Three belt wheels in a robot each turn on two ball bearings on a fixed stud. The stud's journal measures 11.98 mm. The inner rings must stay 8 mm apart, the same as the land between the outer rings in the wheel. Depending on the wheel, the inner rings are 15.8 or 17.1 mm across. Design one piece that keeps this distance in all three wheels. The end screw clamps the stud and not the bearings, so only the belt's slight sideways drift loads the piece. It must not touch anything that turns. That makes 600 pieces a year.

What matters here is the length. At 8 mm it equals the land between the outer rings, so both bearings run square and neither is forced sideways. If it were shorter, a sideways push could shift an inner ring against its balls.

The outside is 15 mm, less than the smaller inner ring's 15.8 mm, so the spacer touches only parts that stand still. The bore is 12.1 mm and slides over the 11.98 mm journal without help. That leaves a wall of 1.45 mm, ample for a part that carries no clamping force.

A plain ring like this is quickest from free-cutting steel bar: drilled, turned and parted off with both ends parallel. Tumbling removes burrs that would tilt a bearing, and blackening protects the steel inside the wheel. One length suits both bearing sizes, so there is one part to stock.

CAD program (CadQuery, mm):

```python
"""Stud spacer."""

import cadquery as cq

BEARING_6901 = dict(bore=12, d=24, width=6, race=15.8, seat=23.99, land=22)  # seats M7, with retaining compound
BEARING_SPAN = 20
STUD_SHOULDER = (15, 8.5)
STUD_SPACER_BORE = 12.1
d = STUD_SHOULDER[0]
bore = STUD_SPACER_BORE
length = BEARING_SPAN - 2 * BEARING_6901["width"]

result = cq.Workplane("XY").circle(d / 2).circle(bore / 2).extrude(length)
```
